A fitter sets how softly an actuator lands by turning this screw, which throttles oil at a 2 mm hole. Measure from that hole's outer edge, outwards along the axis.

A 5 mm bore runs from 0.6 to 7.2 mm. An M8 x 0.75 thread lies from 9.5 to 18.5, where the cover's side face is. A lock nut, 4 mm high, sits on that face. A fixed 2 mm pin crosses the bore between 7.8 and 9.8, its centre line 2.6 mm off the axis; it is fitted after the screw and has to keep it from coming out, while allowing about two turns of opening.

The oil reaches 35 bar and must not leak outwards at any setting. Beyond the side face there is 12 mm of room. Adjustment has to be possible with a small hexagon key while the nut is held. The order is 800 pieces yearly.

Fine control comes from a slim cone on a fine thread. The cone grows from 0.8 to 3 mm over 3.5 mm, so one 0.75 mm turn changes its diameter at the seat by 0.47 mm.

Behind it a 4.9 mm land guides the needle and carries a 1 mm O-ring. Then comes a waist of 3 mm, which passes the pin with 0.1 mm to spare. When the needle is screwed out, the land's shoulder meets the pin after 2.5 turns from closed. The O-ring's middle is then still 1.6 mm inside its bore, so the seal holds at every setting.

Oil at 35 bar pushes on the 5 mm bore with only 69 N, which the thread doesn't notice. I turn it from 303 stainless, which cuts cleanly and needs no coating on such small fits. The 6 mm tail ends 9.5 mm outside the face when half a turn open, with a 3 mm hexagon socket.

The part in build123d (millimetres):

```python
"""Cushion needle, measured from its tip at z = 0 up to its tail. Closed, the tip stands 1.9 mm inside the 2 mm hole's outer edge."""

from math import radians, tan
from build123d import *

M8_FINE = (8, 0.75, 7.25)
DRILL_POINT = 140
LEAD_IN, EDGE_BREAK = 0.5, 0.3
NEEDLE_BORE = 5
NEEDLE_L = 29.5
NEEDLE_TIP_D, NEEDLE_CONE_L, NEEDLE_NECK_D = 0.8, 3.5, 3
NEEDLE_LAND_AT, NEEDLE_GROOVE_AT, NEEDLE_GROOVE_W, NEEDLE_GROOVE_D = 3.9, 5.6, 1.4, 3.5
NEEDLE_WAIST_AT, NEEDLE_WAIST_D = 7.8, 3
NEEDLE_THREAD_AT, NEEDLE_TAIL_AT, NEEDLE_TAIL_D = 12, 24.8, 6
NEEDLE_KEY, NEEDLE_KEY_DEPTH, NEEDLE_KEY_DRILL, CHIP_ROOM = 3, 3.5, 3.1, 1


def groove(d, floor_d, middle, width):
    return [(d, middle - width / 2), (floor_d, middle - width / 2), (floor_d, middle + width / 2), (d, middle + width / 2)]


def low_edge(d, z, size=LEAD_IN):
    return [(d - 2 * size, z), (d, z + size)]


def high_edge(d, z, size=LEAD_IN):
    return [(d, z - size), (d - 2 * size, z)]


NEEDLE_LAND_D = NEEDLE_BORE - 0.1
NEEDLE_OUTSIDE = [(NEEDLE_TIP_D, 0), (NEEDLE_NECK_D, NEEDLE_CONE_L), (NEEDLE_NECK_D, NEEDLE_LAND_AT),
                  *low_edge(NEEDLE_LAND_D, NEEDLE_LAND_AT, EDGE_BREAK), *groove(NEEDLE_LAND_D, NEEDLE_GROOVE_D, NEEDLE_GROOVE_AT, NEEDLE_GROOVE_W),
                  (NEEDLE_LAND_D, NEEDLE_WAIST_AT), (NEEDLE_WAIST_D, NEEDLE_WAIST_AT), (NEEDLE_WAIST_D, NEEDLE_THREAD_AT),
                  *low_edge(M8_FINE[0], NEEDLE_THREAD_AT), *high_edge(M8_FINE[0], NEEDLE_TAIL_AT),
                  (NEEDLE_TAIL_D, NEEDLE_TAIL_AT), *high_edge(NEEDLE_TAIL_D, NEEDLE_L)]


def half_section(outside, inside=None):
    inside = inside or [(0, outside[0][1]), (0, outside[-1][1])]
    with BuildSketch(Plane.XZ) as section:
        Polygon(*[(d / 2, z) for d, z in outside + inside[::-1]], align=None)
    return section.sketch


def hexagon(across_flats, z=0):
    with BuildSketch(Plane.XY.offset(z)) as section:
        RegularPolygon(across_flats / 2, 6, major_radius=False)
    return section.sketch


def point_length(d, point=DRILL_POINT):
    return d / 2 / tan(radians(point / 2))


def drilled(d, depth, point=DRILL_POINT):
    """A blind hole with its drill point, down from z = 0."""
    with BuildPart() as hole:
        revolve(half_section([(0, -depth - point_length(d, point)), (d, -depth), (d, 0)], [(0, 0)]), Axis.Z)
    return hole.part


CUT = Mode.SUBTRACT

with BuildPart() as needle:
    revolve(half_section(NEEDLE_OUTSIDE), Axis.Z)
    with Locations((0, 0, NEEDLE_L)):
        add(drilled(NEEDLE_KEY_DRILL, NEEDLE_KEY_DEPTH + CHIP_ROOM), mode=CUT)
    extrude(hexagon(NEEDLE_KEY, NEEDLE_L), -NEEDLE_KEY_DEPTH, mode=CUT)

result = needle.part
```
